A laboratory mixer needs a tray that carries a foam pad, 305 x 178 x 25 mm, with up to 4 kg of vials on it, round a circle of 1.8 mm radius at up to 2,400 rpm, so that the pad pushes sideways with up to 455 N. From the tray's centre, it rests on four columns at (±135, ±71) with M5 screws from above, and carries a bearing holder beneath it on M4 screws at (±15.5, ±15.5); the bearing, 35 mm outside, lies flush with the tray's underside, its outer ring must be held down, and its inner ring, 22.8 mm across, turns and must not be touched. Fixed guides 31 mm across stand at (±175, 0) and need 1 mm of clearance from the moving tray, which is wiped with ethanol, may weigh 0.55 kg at most for the sake of balance, and is made 1,000 times a year.

The tray must grip the pad yet stay light. It is one 2.5 mm sheet of 5052-H32 aluminium, laser cut, with four edges folded up, and weighs about 0.47 kg. This alloy bends without cracking at an inside radius of one thickness. Paint protects it.

Inside it measures 306 x 179 mm, 0.5 mm more than the pad on each side, so the edges carry the pad round with them. They rise 17.5 mm above the floor. If one short edge took the whole 455 N at half height, its root would see 455 x 8.75 / (174 x 2.5² / 6) = 22 MPa, far below yield.

The outside length of 311 mm leaves 2.2 mm to the guides at the orbit's limit.

The corners are left open and the edges' ends slope at 45°, so nothing needs welding. A 26 mm centre hole clears the turning inner ring, while the floor round it holds the outer ring down. Four further 4.5 mm holes lie 29 mm from the centre.

The model, in OpenSCAD:

```openscad
// Tray.

$fn = 96;

// clearance holes by screw size
CLEAR_4 = 4.5;
CLEAR_5 = 5.5;
HOLDER_PITCH = 31;
HOLDER_SCREWS = [for (x = [-1, 1], y = [-1, 1]) [x * HOLDER_PITCH / 2, y * HOLDER_PITCH / 2]];
TRAY_W = 311;
TRAY_D = 184;
TRAY_H = 20;
TRAY_T = 2.5;
TRAY_HOLE = 26;
TRAY_SPARE = 29;
SPACERS = [for (x = [-135, 135], y = [-71, 71]) [x, y]];

bend = 2 * TRAY_T;
eps = 0.01;

// Area with a flat top and rounded lower corners
module trough(width, bottom, top, radius) {
    hull() {
        for (x = [-1, 1])
            translate([x * (width / 2 - radius), bottom + radius])
                circle(radius);
        translate([-width / 2, bottom + radius])
            square([width, top - bottom - radius]);
    }
}

// Section of a sheet bent up at both ends, with its outside at the given width
module bent_section(width, height, thickness) {
    difference() {
        trough(width, 0, height, 2 * thickness);
        trough(width - 2 * thickness, thickness, height + 1, thickness);
    }
}

module tray_holes() {
    circle(d = TRAY_HOLE);
    for (p = SPACERS)
        translate(p) circle(d = CLEAR_5);
    for (p = HOLDER_SCREWS)
        translate(p) circle(d = CLEAR_4);
    for (a = [0 : 90 : 270])
        rotate(a) translate([TRAY_SPARE, 0]) circle(d = CLEAR_4);
}

module edge_slopes(across) {
    end = across / 2 - bend;
    for (side = [0, 1])
        mirror([side, 0])
            polygon([
                [end + eps, bend - eps],
                [end + eps, TRAY_H + eps],
                [end - TRAY_H + bend - eps, TRAY_H + eps]
            ]);
}

module tray() {
    // turn about z, size across the section, size along it
    directions = [[0, TRAY_W, TRAY_D], [90, TRAY_D, TRAY_W]];

    difference() {
        union() {
            for (d = directions)
                rotate([90, 0, d[0]])
                    linear_extrude(d[2] - 2 * bend, center = true)
                        bent_section(d[1], TRAY_H, TRAY_T);
        }
        // The edges' ends slope at 45 degrees
        for (d = directions)
            rotate([90, 0, d[0]])
                linear_extrude(d[2] + 2 * eps, center = true)
                    edge_slopes(d[1]);
        translate([0, 0, -eps])
            linear_extrude(TRAY_T + 2 * eps)
                tray_holes();
    }
}

tray();
```
